A drone's battery tray needs support at its front end, from a cross-frame at x = 300 that also holds the nose's shape. Heights are from the ground, and y is from the centre line. The skins' inside lies at z = 226 below and about 94 mm out to each side, and a strip behind their seam leaves about 88 mm of that free. The tray is 3 mm thick with its top at z = 257, and ends in two tabs 16 mm wide at y = ±32. Three 3.5 mm leads pass at y = 66, 71 and -71, z = 289. A deck of instruments must lift out over the frame with its underside at z = 315. The ledge for that deck is glued to the frame's front, from z = 266 to 280 and y = -48 to 48, and a bracket for the battery's socket to its back, from z = 257 to 282 and y = 17 to 37. In a 4 g landing the tray puts 39 N on this frame. Yearly need: 60.

All the interfaces lie in one plane, so a flat plate does the job. I cut it by laser from 3 mm birch plywood, which is light and glues well.

The outline follows the lower skin, the only one that the plate touches, less a glue line, and ends upright at about y = ±88, clear of the strip. The top is cut level at z = 314, 1 mm under the path of the instrument deck. Two slots of 16.16 × 3.16 mm take the tray's tabs and so set its height; each carries about 20 N, in bearing over 16 × 3 mm, or 0.4 MPa. Two oblong holes, 15 × 9 mm, pass the leads.

A window of 100 × 20 mm takes weight out of the upper middle and leaves an 8 mm bar above it, and there is a smaller opening of 36 × 12 mm low down. The laser leaves square edges, so glue fills the wedge where the skin slopes.

CAD program (build123d, mm):

```python
"""Nose frame, drawn flat: x is the brief's y, y the height over the ground, and z = 0 the middle of the plate, at the brief's x = 300."""

import math
from bisect import bisect
from functools import cache
from build123d import *

SKIN = 1.0
PLY = 3
BOND = 0.08  # glue line
SEAM = 0.5  # gap between the plate and the strip behind the skins' seam
TALL = 450  # height to which the cut over the plate's top runs, well above the skins
UPPER, LOWER = 1, -1
BOOM_Y = 390
ROOT_Y = 425
LEADING_X, LEADING_SWEEP = 94, 29  # at the boom
THICKNESS = 0.12  # of the chord, inside the skins
WING = [  # y, trailing edge's x and z, incidence
    (0, -310, 244, 4), (60, -298, 245, 4), (100, -274, 248, 4), (145, -257, 250, 4), (200, -251, 251, 4), (280, -253, 251, 4),
    (360, -260, 251, 4), (425, -274, 251, 3.8), (624, -327, 257, 3.1), (823, -380, 263, 2.4), (1022, -433, 269, 1.7)]
POD = [  # x, height of the middle, half height, half width
    (-390, 225, 0, 0), (-362, 227, 32, 32), (-315, 233, 44, 45), (-250, 242, 55, 61), (-150, 255, 68, 82), (-50, 267, 77, 94),
    (80, 281, 83, 100), (200, 292, 83, 98), (300, 300, 74, 88), (375, 300, 57, 69), (420, 297, 35, 44), (443, 294, 0, 0)]
BLEND = 0.3  # fullness of the fillet between pod and wing
CHORD_POINTS = 40
BACKING = 1
BACKING_REACH = (4, 5)
NOSE_FRAME_X = 300
TRAY_Z = 257
TAB_WIDTH, TAB_Y = 16, 32


def between(rows, x):
    """The row at x, on curves that pass through the given rows and never overshoot them."""
    k = min(max(bisect([row[0] for row in rows], x) - 1, 0), len(rows) - 2)
    step = rows[k + 1][0] - rows[k][0]
    t, row = (x - rows[k][0]) / step, []
    for i in range(1, len(rows[0])):
        rates = [(rows[j + 1][i] - rows[j][i]) / (rows[j + 1][0] - rows[j][0]) for j in (max(k - 1, 0), k, min(k + 1, len(rows) - 2))]
        p, q = (2 * a * b / (a + b) * step if a * b > 0 else 0 for a, b in zip(rates, rates[1:]))
        a, b = rows[k][i], rows[k + 1][i]
        row.append(a + p * t if t < 0 else b + q * (t - 1) if t > 1 else (1 - t) ** 2 * ((1 + 2 * t) * a + t * p) + t * t * ((3 - 2 * t) * b + (t - 1) * q))
    return row


def spaced(start, end, count):
    """Places from start to end that crowd toward both ends."""
    return [start + (end - start) * (1 - math.cos(math.pi * k / count)) / 2 for k in range(count + 1)]


def foil(u):
    """Half thickness of a NACA four-digit section of thickness 1 at the share u of its chord."""
    return 5 * (0.2969 * math.sqrt(u) - 0.126 * u - 0.3516 * u ** 2 + 0.2843 * u ** 3 - 0.1036 * u ** 4)


@cache
def chord(y):
    """Leading and trailing edge's x, the trailing edge's z and the chord's slope."""
    tail, z, incidence = between(WING, abs(y))
    nose = LEADING_X - (math.hypot(y, 8) - BOOM_Y) * math.tan(math.radians(LEADING_SWEEP))
    return nose, tail, z, math.tan(math.radians(incidence))


POD_SQUARES = [(x, z, high ** 2, wide ** 2) for x, z, high, wide in POD]


def airframe(x, y):
    """Middle height and squared half depth of the room inside the skins; the square is negative outside the plan.
    The reflexed wing and the elliptical pod flow into each other by a soft maximum of their squares."""
    nose, tail, z, slope = chord(y)
    length = nose - tail
    u = (nose - x) / length
    if u < 0:
        wing = 2.2 * THICKNESS ** 2 * length * (nose - x) - (x - nose) ** 2 / 2
    elif u > 1:
        wing = -(tail - x) ** 2 / 2
    else:
        wing = (THICKNESS * length * foil(u) * (1 - 0.35 * u * u)) ** 2
    middle, high, wide = between(POD_SQUARES, x)
    pod = high - y * y * (high / wide if wide > 1 else 0.6)
    soft, larger = BLEND * max(high, 0) + 60, max(pod, wing)
    of_pod, of_wing = math.exp((pod - larger) / soft), math.exp((wing - larger) / soft)
    square = larger + soft * math.log(of_pod + of_wing)
    camber = (0.34 - 0.42 * min(max(u, 0), 1)) * math.sqrt(max(square, 0))
    return (of_pod * middle + of_wing * (z + slope * (x - tail) + camber)) / (of_pod + of_wing), square


def inner_z(x, y, side):
    """Height of the inside of the upper or lower skin."""
    middle, square = airframe(x, y)
    return middle + side * (math.sqrt(max(square, 0)) + BOND / 4)


def last_inside(inside, near, far):
    for _ in range(36):
        half = (near + far) / 2
        near, far = (half, far) if inside(half) else (near, half)
    return near


def seat(x, y, side, out=SKIN):
    """The plane that touches the skin at x, y: its normal points out of the airframe, its x forward."""
    ahead = Vector(0.2, 0, inner_z(x + 0.1, y, side) - inner_z(x - 0.1, y, side))
    aside = Vector(0, 0.2, inner_z(x, y + 0.1, side) - inner_z(x, y - 0.1, side))
    normal = ahead.cross(aside).normalized() * side
    return Plane(Vector(x, y, inner_z(x, y, side)) + normal * out, ahead, normal)


@cache
def inner_line(y, side):
    ends = [last_inside(lambda x: airframe(x, y)[1] > 1e-9, sum(chord(y)[:2]) / 2, far) for far in (POD[-1][0] + 20, WING[-1][1] - 60)]
    return [Vector(x, y, inner_z(x, y, side)) for x in spaced(*ends, CHORD_POINTS)]


@cache
def skin_line(y, side, out):
    """Points from the leading to the trailing edge at station y, on the surface that lies out beyond the skin's inside."""
    line, beside, other = inner_line(abs(y), side), inner_line(abs(y) + 0.2, side), inner_line(abs(y), -side)
    points = []
    for k, point in enumerate(line):
        along = line[min(k + 1, CHORD_POINTS)] - (line[k - 1] if k else other[1])
        normal = along.cross(beside[k] - point).normalized() * -side
        reach = out / (normal.X ** 2 + normal.Z ** 2)
        points.append(Vector(point.X + normal.X * reach, y, point.Z + normal.Z * reach))
    return points


def spline(points):
    return Edge.make_spline(points, [points[1] - points[0], points[-1] - points[-2]], parameters=list(range(len(points))), scale=False)


def lines(*points):
    return [Edge.make_line(a, b) for a, b in zip(points, points[1:])]


def band(one, other):
    """The closed outline between two rows of points."""
    return Wire([spline(one), *lines(one[-1], other[-1]), spline(other[::-1]), *lines(other[0], one[0])])


def backing_lines(y, depth, more=0):
    """Points from the leading edge along the upper and the lower skin, so deep inside, as far as the backing strip reaches."""
    upper, lower = (skin_line(y, side, -depth)[:BACKING_REACH[y > ROOT_Y] + 1 + more] for side in (UPPER, LOWER))
    nose = (upper[0] + lower[0]) / 2
    return [nose, *upper[1:]], [nose, *lower[1:]]


def backing_x(y):
    """Where the backing strip ends at station y."""
    return min(line[-1].X for line in backing_lines(y, BOND + BACKING))


def plan(point):
    return point.X, point.Y


def plate_edge(plane, s, side, thick=PLY):
    """How far a plate in this upright plane reaches toward the upper or lower skin at s."""
    def reach(face):
        x, y = plan(plane.from_local_coords((s, 0, face)))
        lean = abs(seat(x, y, side).z_dir.Z)
        return side * inner_z(x, y, side) - BOND / max(lean, 0.2)
    return side * min(reach(thick / 2), reach(-thick / 2))


def plate_outline(plane, start, end, least=4, thick=PLY):
    """The outline between the skins, from start to end, or as far as it is least high."""
    high = lambda s: plate_edge(plane, s, UPPER) - plate_edge(plane, s, LOWER) > least
    start, end = (s if high(s) else last_inside(high, (start + end) / 2, s) for s in (start, end))
    places = spaced(start, end, max(16, round((end - start) / 7)))
    return Face(band(*([Vector(s, plate_edge(plane, s, side, thick)) for s in places] for side in (LOWER, UPPER))))


def short_of_backing(x, far):
    """The station at which something that reaches forward to x meets the backing strip."""
    return last_inside(lambda y: backing_x(y) > x + SEAM, 0, far)


def oblong(x0, x1, y0, y1, radius=0):
    with BuildSketch() as hole:
        with Locations(((x0 + x1) / 2, (y0 + y1) / 2)):
            RectangleRounded(abs(x1 - x0), abs(y1 - y0), radius) if radius else Rectangle(abs(x1 - x0), abs(y1 - y0))
    return hole.sketch


def tab_slots(top):
    return [oblong(y - TAB_WIDTH / 2 - BOND, y + TAB_WIDTH / 2 + BOND, top - PLY - BOND, top + BOND) for y in (TAB_Y, -TAB_Y)]


def plate(outline, *holes, thick=PLY):
    with BuildPart() as board:
        with BuildSketch():
            add(outline)
            for hole in holes:
                add(hole, mode=Mode.SUBTRACT)
        extrude(amount=thick / 2, both=True)
    return board.part


plane, end = Plane.YZ.offset(NOSE_FRAME_X), short_of_backing(NOSE_FRAME_X + PLY / 2, ROOT_Y)

result = plate(plate_outline(plane, -end, end), oblong(-100, 100, 314, TALL), oblong(-50, 50, 286, 306, 5), oblong(-18, 18, 236, 248, 5), *tab_slots(TRAY_Z),
             *[oblong(side * 61, side * 76, 285, 294, 3) for side in (1, -1)])
```
